The robot's face: a glossy black panel glued to the front of its white shell. It holds two lit eyes, two sonars and a camera window. 200 a year.

Datum: floor and centreline; the front is toward −y. The shell's seat is doubly curved (surface file attached). Its opening is 470 wide, starts at z = 847, has a lower edge flat for 260 and then radii of 95 and 235, and runs out at the top. The seat's land is at least 25 wide at the sides and below. The top cap begins at z = 1,105.

- Eyes: light guides, each a ring glued behind the panel, with two arcs that stand in the panel, 0.5 proud of its front. The arcs follow a ring 106 outside and 74 inside, centres (±128, 985), less 0.2 of play all round, and leave gaps of 4.4 at three and nine o'clock. The disc inside each ring must stay black.
- Sonars: M16 stems at (±157, 882).
- Camera: lens centre at (0, −579, 1,057), looking 25° down, lenses 28 to each side, view 87° × 58°. It needs a flat seat for a glued window.

Expect knocks from trolleys and daily wiping.

Polycarbonate, because it survives knocks that would crack acrylic, and because sheet that is black right through needs no paint. The panel is vacuum formed to the seat's curve, 3 mm thick, then routed and drilled. A gap of 0.2 mm is kept for glue.

It laps the shell's opening by 25 mm at the sides and below, so it is 520 wide and starts at z = 822. It ends at z = 1,104, just under the cap.

Each eye is cut as two arcs. Bridges 4 mm high at three and nine o'clock hold the black disc in the middle; a full ring would cut it loose.

Since the camera looks down through a leaning surface, the panel has an oval hollow there, about 176 × 96 and 11 deep, with a flat floor. The window opening in that floor is 96 × 32. The lenses lie about 8 mm behind it. As they look down, the view is widest at its lower edge, some 87, which leaves a little room for misalignment. The hollow's wall must stay out of the view too. Where the view leaves the panel's front, 36 below the window's middle, it is some 128 wide. An oval of 160 × 80 round the window would be only 69 wide there, and up to 6° of the view's height would be lost in both lower corners. So the oval is larger and its middle lies 8 below the window's: it is 143 wide there, and stays some 13 clear of the eyes' arcs. The sonar stems get 16.5 mm holes.

CAD program (CadQuery, mm):

```python
"""Face panel."""

import math
import cadquery as cq

SIDES = (-1, 1)
WALL = 3
FRONT_Y = -668
HALF_W = 325
FRONT_SEAM_Y = -340
FRONT_FULL = 3.6
PLAN_DRAFT = 2.5
WAIST_Z = 394
LEAN_Z, TOP_Z, LEAN, NARROW = 450, 1116, 70, 48  # above LEAN_Z the front leans back and narrows
SHELL_TOP_Z = 1104
BEVEL_W, BEVEL_DEEP, BEVEL_GIRTH, BEVEL_R = 75, 15, 335, 210  # the bevel round the face
FACE_Z, FACE_FLAT, FACE_ARCS = 822, 130, ((120, 68), (260, 27))  # radius and angle of the cheeks
FACE_BOND = 0.2
FACE_END_Y = -508
EYE_X, EYE_Z, EYE_OUT, EYE_IN, EYE_BRIDGE = 128, 985, 106, 74, 4
BROW_Z, BROW_W, BROW_H, BROW_DEEP, BROW_DROP = 1058, 176, 96, 11, 8  # oval hollow of the tilted camera; it lies lower than the window, to clear the view's lower corners
BROW_OPENING = (96, 32, 6)
FACE_SONAR = (157, 882)
SONAR_HOLE = 16.5


def leaning(z):
    return (max(z - LEAN_Z, 0) / (TOP_Z - LEAN_Z)) ** 2


def corner(half, y0, y1, full):
    """A quarter of the plan, from the middle line at y1 round to the seam at y0."""
    points = []
    for k in range(241):
        turn = math.radians(k * 90 / 240)
        reach = (math.sin(turn) ** full + abs(math.cos(turn)) ** full) ** (-1 / full)
        depth = (y1 - y0) * reach * math.cos(turn)
        points.append(cq.Vector((half - abs(depth) * math.tan(math.radians(PLAN_DRAFT))) * reach * math.sin(turn), y0 + depth, 0))
    return points


def girth(points):
    run = [0]
    for a, b in zip(points, points[1:]):
        run.append(run[-1] + (b - a).Length)
    return run


def inward(points, depths):
    """Each point of a plan line moved in by its depth; the line keeps its ends on the middle and the seam."""
    moved = []
    last = len(points) - 1
    for k, (point, depth) in enumerate(zip(points, depths)):
        if k == 0:
            normal = cq.Vector(0, 1, 0)
        elif k == last:
            normal = cq.Vector(-1, 0, 0)
        else:
            way = (points[k + 1] - points[k - 1]).normalized()
            normal = cq.Vector(-way.y, way.x, 0)
        moved.append(point + normal * depth)
    return moved


def spaced(points, count):
    run = girth(points)
    spots = [points[0]]
    i = 0
    for k in range(1, count):
        s = run[-1] * k / count
        while run[i + 1] <= s:
            i += 1
        spots.append(points[i] + (points[i + 1] - points[i]) * ((s - run[i]) / (run[i + 1] - run[i])))
    return [*spots, points[-1]]


def bevel(around, z):
    """How far the bevel round the face sets the front back, at a distance round the girth."""
    across, below = around - (BEVEL_GIRTH - BEVEL_R), FACE_Z + BEVEL_R - z
    outside = math.hypot(max(across, 0), max(below, 0)) - BEVEL_R
    knee = lambda v: (v + math.hypot(v, 8)) / 2
    return BEVEL_DEEP * (knee(BEVEL_W - outside) - knee(-outside)) / BEVEL_W


def front_points(z):
    points = corner(HALF_W - NARROW * leaning(z), FRONT_SEAM_Y, FRONT_Y + LEAN * leaning(z), FRONT_FULL)
    return spaced(inward(points, [bevel(around, z) for around in girth(points)]), 20)


def plan_line(half, z):
    """A spline from the -x seam to the +x seam through the points of its +x half."""
    points = [cq.Vector(-p.x, p.y, z) for p in half[:0:-1]] + [cq.Vector(p.x, p.y, z) for p in half]
    return cq.Edge.makeSpline(points, parameters=list(range(len(points))))


def front_line(z, inset):
    return plan_line(inward(front_points(z), [inset] * 21), z)


def between(a, b):
    """The outline between two lines that run the same way."""
    return cq.Wire.assembleEdges([
        a,
        cq.Edge.makeLine(a.endPoint(), b.endPoint()),
        b,
        cq.Edge.makeLine(b.startPoint(), a.startPoint()),
    ])


def within(line, back):
    """The outline between a line and its chord, carried on by the vector back."""
    a, b = line.startPoint(), line.endPoint()
    return cq.Wire.assembleEdges([line, *cq.Wire.makePolygon([b, b + back, a + back, a]).Edges()])


def front_levels(low, high):
    """The front's rows that cover two heights; all its lofts share them."""
    step = (SHELL_TOP_Z - WAIST_Z) / 36
    return [WAIST_Z + k * step for k in range(40) if low - step + 0.01 < WAIST_Z + k * step < high + step - 0.01]


def front_body(inset, low, high):
    """All that lies behind the front's surface between two heights."""
    rows = [within(front_line(z, inset), cq.Vector(0, 20, 0)) for z in front_levels(low, high)]
    return cq.Workplane(obj=cq.Solid.makeLoft(rows))


def point_at(line, x):
    low, high = 0, 1
    for _ in range(30):
        middle = (low + high) / 2
        low, high = (middle, high) if line.positionAt(middle).x < x else (low, middle)
    return line.positionAt(low)


def on_front(x, z, inset=0):
    """A plane on the front's surface: its x is level, its z points out."""
    line = front_line(z, inset)
    along = point_at(line, x + 4) - point_at(line, x - 4)
    rise = point_at(front_line(z + 4, inset), x) - point_at(front_line(z - 4, inset), x)
    return cq.Plane(origin=point_at(line, x), xDir=along, normal=along.cross(rise))


def facing(y, x=0, z=0):
    """An upright workplane that looks forward."""
    return cq.Workplane("XZ", origin=(x, y, z))


def face_outline():
    """The face as seen from the front."""
    x, z, heading = FACE_FLAT, FACE_Z, 0
    outline = facing(FACE_END_Y).moveTo(-x, z).lineTo(x, z)
    cheeks = []
    for radius, angle in FACE_ARCS:
        start = (x, z)
        middle, end = [
            (
                x + radius * (math.sin(math.radians(heading + turn)) - math.sin(math.radians(heading))),
                z + radius * (math.cos(math.radians(heading)) - math.cos(math.radians(heading + turn))),
            )
            for turn in (angle / 2, angle)
        ]
        outline = outline.threePointArc(middle, end)
        cheeks.append((start, middle))
        (x, z), heading = end, heading + angle
    top_x = x + 105 * math.cos(math.radians(heading))
    top_z = z + 105 * math.sin(math.radians(heading))
    outline = outline.lineTo(top_x, top_z).lineTo(-top_x, top_z).lineTo(-x, z)
    for start, middle in reversed(cheeks):
        outline = outline.threePointArc((-middle[0], middle[1]), (-start[0], start[1]))
    return outline.close()


def eye_arcs():
    """The two lit arcs of an eye, about its middle."""
    return (
        cq.Sketch()
        .circle(EYE_OUT / 2)
        .circle(EYE_IN / 2, mode="s")
        .rect(EYE_OUT + 10, EYE_BRIDGE, mode="s")
        .vertices()
        .fillet(3.5)
    )


FACE_OUT, FACE_IN = -FACE_BOND - WALL, -FACE_BOND


def brow_floor():
    return cq.Workplane(on_front(0, BROW_Z, FACE_OUT)).workplane(offset=-BROW_DEEP)


def brow(grow=0):
    """The oval hollow over the eyes."""
    ovals = []
    for lift, less, slope in ((0, 12, 34), (BROW_DEEP / 2, 5, 41), (BROW_DEEP + 1, -1.5, 48)):
        more = grow * math.sin(math.radians(slope if lift else slope / 2)) - less
        ovals.append(
            brow_floor()
            .workplane(offset=lift - (grow * math.cos(math.radians(slope)) if lift else grow))
            .moveTo(0, -BROW_DROP)
            .ellipse(BROW_W / 2 + more, BROW_H / 2 + more)
            .val()
        )
    return cq.Workplane(obj=cq.Solid.makeLoft(ovals))


def face_sonars():
    return [on_front(s * FACE_SONAR[0], FACE_SONAR[1], FACE_OUT) for s in SIDES]


def face_openings():
    openings = [facing(FRONT_SEAM_Y, s * EYE_X, EYE_Z).placeSketch(eye_arcs()).extrude(400) for s in SIDES]
    width, height, radius = BROW_OPENING
    openings.append(
        facing(FRONT_SEAM_Y, 0, round(brow_floor().plane.origin.z))
        .rect(width, height)
        .extrude(400)
        .edges("|Y")
        .fillet(radius)
    )
    return openings


rows = [between(front_line(z, FACE_OUT), front_line(z, FACE_IN)) for z in front_levels(FACE_Z - 40, SHELL_TOP_Z)]
face = (
    cq.Workplane(obj=cq.Solid.makeLoft(rows))
    .intersect(face_outline().extrude(400), clean=False)
    .union(brow(WALL).intersect(front_body(FACE_IN - WALL / 2, BROW_Z - 80, SHELL_TOP_Z), clean=False), clean=False)
    .cut(brow(), clean=False)
)
for opening in face_openings():
    face = face.cut(opening, clean=False)
for plane in face_sonars():
    face = face.cut(cq.Workplane(plane).circle(SONAR_HOLE / 2).extrude(10, both=True))

result = face
```
